This piece closes the upper end of a spindle and brings in water and power. Its front joint face is the datum. It centres on a 73.94 mm register, 3 mm high, and is held by six M5 screws on a 91 mm circle. Water passes the joint through two 4 mm holes on that circle, opposite each other and midway between screws, each sealed by a 4.5×1.5 mm O-ring, and is tested at 5 bar. Two G1/8 hose fittings with 13 mm hexagon nuts screw in from behind. A bearing cover, 56 mm wide, stands 12.4 mm into the piece with its screws. A socket sits centrally on the rear face: 18 mm body, M3 screws on a 28 mm square, solder cups reaching 8.2 mm in. Four wires need room, and one ends at an M4 earth screw. All of it must pass a 105 mm clamp bore. 1,500 a year.

Threads that hold fittings, socket and earth are best in steel, so I turn it from a C45 slug, drill and tap it, and nickel-plate it against the water.

The cap is 105 mm wide and 33 mm long. The wiring room is 74 mm wide at the register, narrows to 64 mm and ends 22 mm deep, which leaves about 10 mm behind the cover for the wires. The floor is 11 mm thick, so the M4 earth hole stays blind.

On the 91 mm circle the hose nuts' corners would stand 52.8 mm from the axis and catch the clamp. I put the ports on 81 mm instead. They are drilled 17 mm deep from behind, the 4 mm passages 22 mm deep from the front. The two overlap for 6 mm and break into each other, with no cross drilling to plug. O-ring seats are sunk in the joint face, and the M5 heads 9 mm into the rear.

The part in OpenSCAD (millimetres):

```openscad
// Rear cap.

$fn = 96;
eps = 0.01;

SMALL_EDGE = 0.3;
PITCH = [[3, 0.5], [4, 0.7], [5, 0.8], [8, 1.25]];
CORE = [[3, 2.5], [4, 3.3], [5, 4.2], [8, 6.8]];
CLEAR = [[3, 3.4], [4, 4.5], [5, 5.5]];
COUNTERBORE = [[4, 7.5], [5, 9.5]];
TAP_ROOM = 3;
DRILL_POINT = 140;
JACKET_D = 105;
REAR_L = 33;
REAR_ROUND = 2.5;
REGISTER_D = 74;
WATER_D = 4;
PORT_SEAL_SEAT = [7.6, 1.15];
PIPE_D = 9.73;
PIPE_CORE = 8.8;
PORT_PCD = 81;
PORT_TAP = 9;
PORT_DEPTH = 17;
TRANSFER_DEPTH = 22;
BODY_SCREW = 5;
REAR_CIRCLE = [91, 6, 30];  // pitch circle, count, start angle
REAR_SINK = 9;
WATER_CIRCLE = [REAR_CIRCLE[0], 2, 0];
PORT_CIRCLE = [PORT_PCD, 2, 0];
EARTH_CIRCLE = [48, 1, 90];
EARTH_SCREW = 4;
EARTH_TAP = 6.6;
ROOM_MOUTH_L = 8;
ROOM_TAPER_Z = 14;
ROOM_D = 64;
ROOM_L = 22;
SOCKET_HOLE = 20;
SOCKET_HOLES = 28;
SOCKET_SCREW = 3;
SOCKET_TAP = 6.5;

module on_back(pattern, z) {
    for (i = [0 : pattern[1] - 1])
        rotate([0, 0, pattern[2] + i * 360 / pattern[1]])
            translate([pattern[0] / 2, 0, z])
                children();
}

// Places that look forward, out through the joint face.
module on_front(pattern, z = 0) {
    on_back(pattern, z) rotate([180, 0, 0]) children();
}

// Blind hole with the drill's point, tapped at the mouth if a thread is given.
module drill(d, depth, thread = 0, thread_l = 0, point = DRILL_POINT) {
    mouth = thread > 0
        ? [[thread / 2, eps], [thread / 2, -thread_l], [d / 2, -thread_l]]
        : [[d / 2, eps]];
    rotate_extrude()
        polygon(concat(
            [[0, eps]],
            mouth,
            [[d / 2, -depth], [0, -depth - d / 2 / tan(point / 2)]]
        ));
}

module tap(size, depth) {
    drill(lookup(size, CORE), depth + TAP_ROOM * lookup(size, PITCH), size, depth);
}

module counterbore_hole(d, sink_d, sink) {
    translate([0, 0, -REAR_L - eps]) cylinder(d = d, h = REAR_L + 2 * eps);
    translate([0, 0, -sink]) cylinder(d = sink_d, h = sink + eps);
}

module socket_screws(z) {
    for (x = [-1, 1], y = [-1, 1])
        translate([x * SOCKET_HOLES / 2, y * SOCKET_HOLES / 2, z])
            children();
}

module jacket() {
    r = JACKET_D / 2;
    rotate_extrude($fn = 192)
        polygon(concat(
            [[0, 0], [r - SMALL_EDGE, 0], [r, SMALL_EDGE]],
            [for (a = [0 : 5 : 90])
                [r - REAR_ROUND + REAR_ROUND * cos(a), REAR_L - REAR_ROUND + REAR_ROUND * sin(a)]],
            [[0, REAR_L]]
        ));
}

// Register, tapered room and socket hole, with their chamfered rims.
module room() {
    rotate_extrude($fn = 192)
        polygon([
            [0, -eps],
            [REGISTER_D / 2 + SMALL_EDGE + eps, -eps],
            [REGISTER_D / 2, SMALL_EDGE],
            [REGISTER_D / 2, ROOM_MOUTH_L],
            [ROOM_D / 2, ROOM_TAPER_Z],
            [ROOM_D / 2, ROOM_L],
            [SOCKET_HOLE / 2 + SMALL_EDGE, ROOM_L],
            [SOCKET_HOLE / 2, ROOM_L + SMALL_EDGE],
            [SOCKET_HOLE / 2, REAR_L + eps],
            [0, REAR_L + eps]
        ]);
}

module cap() {
    difference() {
        jacket();
        room();
        on_back(REAR_CIRCLE, REAR_L)
            counterbore_hole(lookup(BODY_SCREW, CLEAR), lookup(BODY_SCREW, COUNTERBORE), REAR_SINK);
        on_back(PORT_CIRCLE, REAR_L)
            drill(PIPE_CORE, PORT_DEPTH, PIPE_D, PORT_TAP);  // G1/8 water ports
        on_front(WATER_CIRCLE) drill(WATER_D, TRANSFER_DEPTH);
        on_front(WATER_CIRCLE)
            translate([0, 0, -PORT_SEAL_SEAT[1]])
                cylinder(d = PORT_SEAL_SEAT[0], h = PORT_SEAL_SEAT[1] + eps);
        socket_screws(REAR_L) tap(SOCKET_SCREW, SOCKET_TAP);
        on_front(EARTH_CIRCLE, ROOM_L) tap(EARTH_SCREW, EARTH_TAP);
    }
}

cap();
```
